Design the fixed half of the closure on a shin cuff, on to which a loop-faced strap is pressed. The cuff's outer face has a radius of 56.5 mm at height 0 and widens upward at 5 degrees; angles run from the leg's outer side to the rear, where the cuff ends at 78. Two 4 mm rivets hold this part at 66 degrees, at heights of −6 and 12. The strap comes round from 238 degrees and, on a 300 mm calf, its free end reaches 60; its edges lie at −16 and 22 up to 140 degrees, then rise to about −2 and 32 at 190 and fall to −4 and 26 at 212. Calves reach 360 mm, the strap's pull reaches 250 N, and the closure bears about 0.1 N/mm² in shear. Forty a year will be made.

What decides the length is the largest calf. On a 300 mm calf the strap overlaps a tab that ends at 212 degrees by about 154 mm. At 360 mm, 60 of that is lost, and some 94 mm remain. There the two overlap by about 30 mm in width, because their bends no longer match, and that holds 94 × 30 × 0.1 = 280 N, against 250.

So the tab doesn't end with the cuff at 78 degrees, but runs on round the calf under the strap, from 57 to 212. It is hook tape 1 mm thick, flexible enough to follow the leg, and is cut to its outline.

The edges follow the strap's own: level at first, then rising and narrowing to 29 mm. On a small calf the strap thus covers nearly all the hooks, which would otherwise catch on clothing. Two 4.2 mm holes take the rivets, about 9 mm from the end and 10 from the edges. The corners are rounded to 3 mm.

CAD program (build123d, mm):

```python
"""Shin tab."""

import math
from typing import NamedTuple
from build123d import *

DRILL_POINT = 140
RIVET_HOLE = 4.2


class Holes(NamedTuple):
    """Like holes: their mouths, the way in, the drill, and what finishes them."""
    at: list
    way: tuple
    d: float
    depth: float
    tap: float = 0
    ream: float = 0
    finished: float = 0  # depth of the thread or reamed seat
    sink: float = 0  # diameter of a 90 degree countersink
    counterbore: tuple = ()  # diameter, depth
    pitch: float = 0


def polar(radius, angle, z=0):
    return radius * math.cos(math.radians(angle)), radius * math.sin(math.radians(angle)), z


class Leg(NamedTuple):
    radius: float  # of the shell's inner face at height 0
    taper: float  # half angle


SHIN_LEG = Leg(53, 5)
SHELL_T = 3.5
WEBBING_T = 1
RAISED = SHELL_T + WEBBING_T  # the tab's outer face, above the cuff's inner face
SHIN_STRAP = [(60, -16, 8), (140, -16, 60), (190, 0, 60), (256, -11, 10), (256, 11, 10), (188, 35, 60), (140, 22, 60), (60, 22, 8)]  # it rises over the calf, and tapers to its fixed end
SHIN_TAB = [(57, -16, 3), *SHIN_STRAP[1:3], (212, -3, 3), (212, 26, 3), *SHIN_STRAP[5:7], (57, 22, 3)]  # it runs on round the calf under the strap
SHIN_RIVETS = [(66, -6), (66, 12)]
STANDING = (Align.CENTER, Align.CENTER, Align.MIN)


def drilled(*sets):
    """What the drills, taps, reamers and countersinks take out."""
    cuts = []
    for holes in sets:
        with BuildPart() as cut:
            Cylinder(holes.d / 2, holes.depth, align=STANDING)
            with Locations((0, 0, holes.depth)):
                Cone(holes.d / 2, 0, holes.d / 2 / math.tan(math.radians(DRILL_POINT / 2)), align=STANDING)
            if holes.finished:
                Cylinder((holes.tap or holes.ream) / 2, holes.finished, align=STANDING)
            if holes.sink:
                Cone(holes.sink / 2, 0, holes.sink / 2, align=STANDING)
            if holes.counterbore:
                Cylinder(holes.counterbore[0] / 2, holes.counterbore[1], align=STANDING)
        cuts += [Plane(mouth, z_dir=holes.way) * cut.part for mouth in holes.at]
    return cuts


def rounded_outline(corners):
    """A polygon of (x, y, corner radius)."""
    with BuildSketch() as outline:
        with BuildLine():
            Polyline([corner[:2] for corner in corners], close=True)
        make_face()
        for x, y, radius in corners:
            if radius:
                fillet(outline.vertices().sort_by_distance((x, y, 0))[0], radius)
    return outline.sketch


def leg_radius(leg, height):
    return leg.radius + height * math.tan(math.radians(leg.taper))


def leg_normal(leg, angle):
    return Vector(polar(math.cos(math.radians(leg.taper)), angle, -math.sin(math.radians(leg.taper))))


def leg_point(leg, angle, height, lift=0):
    return Vector(polar(leg_radius(leg, height), angle, height)) + leg_normal(leg, angle) * lift


def band(leg, low, high, bottom, top, start, end):
    """A strip round the cone between two lifts, two heights and two angles."""
    with BuildPart() as strip:
        section = Face(Wire.make_polygon([leg_point(leg, min(start, end), h, lift) for h, lift in ((bottom, low), (bottom, high), (top, high), (top, low))]))
        revolve(section, Axis.Z, abs(end - start))
    return strip.part


def wrapped(leg, low, high, corners):
    """An outline wrapped on the cone and thickened between two lifts, its edges square to the surface."""
    angles, heights = [c[0] for c in corners], [c[1] for c in corners]
    per_degree = math.radians(leg_radius(leg, (min(heights) + max(heights)) / 2))
    rim = []
    for edge in rounded_outline([(a * per_degree, h, r) for a, h, r in corners]).edges():
        steps = 6 + int(edge.length / 6)
        points = edge.positions([k / steps for k in range(steps + 1)])
        rails = [Edge.make_spline([leg_point(leg, p.X / per_degree, p.Y, lift) for p in points], parameters=list(range(steps + 1))) for lift in (low - 1, high + 1)]
        rim.append(Face.make_surface_from_curves(*rails))
    blank = band(leg, low, high, min(heights) - 2, max(heights) + 2, min(angles) - 1, max(angles) + 1)
    return min(blank.solid().split(Shell(rim), Keep.ALL), key=lambda piece: piece.bounding_box().size.Z)


def rivet_holes(leg, places, depth=RAISED + 2, **seat):
    return drilled(*(Holes([tuple(leg_point(leg, angle, height, -1))], tuple(leg_normal(leg, angle)), RIVET_HOLE, depth, **seat) for angle, height in places))


leg = SHIN_LEG
outline = SHIN_TAB
rivets = SHIN_RIVETS

with BuildPart() as tab:
    add(wrapped(leg, SHELL_T, RAISED, outline))
    add(rivet_holes(leg, rivets), mode=Mode.SUBTRACT)

result = tab.part
```
